A rear castor of our transport robot hangs behind the end of an upright side plate, and alone that plate is too weak sideways. I need a piece that carries the castor's side load and twist down to the floor pan.

Measure from the ground midway between the drive wheels: x outward, y rearward, z up.
- Side plate: x 146 to 152, rear edge at y 250
- Floor pan: top at z 31.35
- Castor's mounting plate: underside at z 95, front edge at y 250, from x 128 to 213 there
- Castor: at (165, 340); it swings forward to y 276

All three neighbours are steel, and are painted only when the frame is complete. You have x 85 to 280 and y 250 to 270. The castor brings up to 1,000 N upward and 600 N sideways at the ground. Two per robot, 1,600 a year.

A side load is best met by a plate that lies in its direction, so the gusset stands across the side plate's rear edge. It is laser cut from 6.35 mm S235 and welded to all three neighbours.

It is 63.65 mm high and just fills the space between pan and mounting plate. The top is 85 mm wide, the full width of the mounting plate there. The foot spreads to 140 mm, which lengthens the weld on the pan.

600 N at the ground, 95 mm below the top, makes 57 N m. Over 6.35 × 85² / 6 mm³ that is 7.5 MPa of bending in the plate's own plane. The twist about the vertical is shared with the side plate through the welds, and remains to be tested.

The sloping edges end 10 mm above the pan with rounded corners, so the foot has no thin points to burn away in welding.

The part in build123d (millimetres):

```python
"""Castor gusset, drawn lying flat: x is outward as in the robot, y is up from the floor pan's top, and z runs forward from the gusset's rear face."""

from build123d import *

PAN_Z = 25
PAN_T = 6.35
FLOOR = PAN_Z + PAN_T
SIDE_T = 6.35
CASTOR_H = 95
GUSSET_TOP, GUSSET_FOOT = (128, 213), (100, 240)  # x of its ends, under the rear castor's pad and on the pan


def rounded(*corners):
    """A face through corners (x, y) or (x, y, radius)."""
    face = Face(Wire.make_polygon([c[:2] for c in corners]))
    for x, y, r in (c for c in corners if len(c) > 2):
        face = face.fillet_2d(r, [face.vertices().sort_by_distance((x, y, 0))[0]])
    return face


def gusset_face():
    """It stands across the side plate's rear edge, and takes the rear castor's side load and twist down to the pan."""
    (t0, t1), (f0, f1), high = GUSSET_TOP, GUSSET_FOOT, CASTOR_H - FLOOR
    return rounded((f0, 0), (f1, 0), (f1, 10, 5), (t1, high), (t0, high), (f0, 10, 5))


face = gusset_face()
thickness = SIDE_T

with BuildPart() as part:
    extrude(face, amount=thickness, dir=(0, 0, 1))

result = part.part
```
